The squeegee of a cleaning robot swings about an upright spindle. Design the housing that holds the spindle's two bearings; 300 a year.

It stands on a steel carrier plate, 9.5 thick, with the spindle's axis as datum. The bearings are sealed 6005, 25 x 47 x 12, and their inner rings are clamped on a spacer of 30 outside diameter. Two upright plates are welded to the carrier; their nearest edges stand 30 to each side of the axis and 18 behind it. The chassis is 87 above the carrier.

Swing is slow, 15 degrees each way. The load that counts is a foot on the squeegee, which brings a moment of 250 N m to the spindle. Expect spray from below.

A moment on a spindle is best met with distance between the bearings. I set one at each end of a housing 56 mm long, 44 between centres, so 250 N m becomes 5.7 kN on each bearing. A shorter housing would raise that in proportion. The height still leaves 31 mm below the chassis for the spindle's end and the lift's travel.

The nearest plate edges are 35 mm from the axis, so the outside is 68. It is turned from 6061 bar. Both seats are 46.98 for a tight outer ring, and end at shoulders with a bore of 42, which the spacer and inner rings clear.

Four M5 screws come up through the carrier on a circle of 58. Under the 250 N m the far pair pulls with about 2.2 kN each, or 150 MPa in the screw. Their holes are blind, tapped 13 deep, so no water climbs through them.

The model, in build123d:

```python
"""Swing housing."""

from math import acos, cos, radians, sin, tan
from build123d import *

HOUSING_D, HOUSING_L, HOUSING_PCD, BEARING = 68, 56, 58, (25, 47, 12)  # sealed stainless 6005 bearings
BEARING_SEAT = 46.98
CUT = Mode.SUBTRACT


def path(points, close=True):
    """Lines through (u, v) or (u, v, corner radius)."""
    spots = [Vector(p[0], p[1]) for p in points]
    corners = []
    for k, (p, spot) in enumerate(zip(points, spots)):
        if len(p) < 3:
            corners.append((spot, None, spot))
            continue
        a, b = (spots[k - 1] - spot).normalized(), (spots[(k + 1) % len(spots)] - spot).normalized()
        half = acos(a.dot(b)) / 2
        corners.append((spot + a * (p[2] / tan(half)), spot + (a + b).normalized() * (p[2] / sin(half) - p[2]), spot + b * (p[2] / tan(half))))
    edges = []
    for k, (start, middle, end) in enumerate(corners):
        if middle is not None:
            edges.append(Edge.make_three_point_arc(start, middle, end))
        following = corners[(k + 1) % len(corners)][0]
        if (close or k + 1 < len(corners)) and (following - end).length > 1e-6:
            edges.append(Edge.make_line(end, following))
    return Wire(edges)


def outline(points):
    face = Face(path(points))
    return face if face.normal_at().Z > 0 else -face


def spun(profile):
    """A solid of revolution about z from (radius, z) corners."""
    return Solid.revolve(Plane.XZ * outline(profile), 360, Axis.Z)


def polar(r, angle, u=0, v=0):
    return u + r * cos(radians(angle)), v + r * sin(radians(angle))


HOUSING_HOLES = [polar(HOUSING_PCD / 2, a) for a in (45, 135, 225, 315)]
HOUSING_BORE = [(BEARING_SEAT / 2 + 0.5, 0), (BEARING_SEAT / 2, 0.5), (BEARING_SEAT / 2, BEARING[2]), (21, BEARING[2])]
HOUSING_TAP = (5, 4.2, 13, 16)  # thread, drill, tapped and drilled depth


def blind_hole(d, drill, tapped, drilled):
    """A tapped hole along +z, with the drill's point."""
    return spun([(0, -1), (d / 2, -1), (d / 2, tapped), (drill / 2, tapped), (drill / 2, drilled), (0, drilled + 0.3 * drill)])


with BuildPart() as housing:
    add(spun([(HOUSING_D / 2, 0), *HOUSING_BORE, *((r, HOUSING_L - z) for r, z in reversed(HOUSING_BORE)), (HOUSING_D / 2, HOUSING_L)]))
    add([Pos(*p) * blind_hole(*HOUSING_TAP) for p in HOUSING_HOLES], mode=CUT)

result = housing.part
```
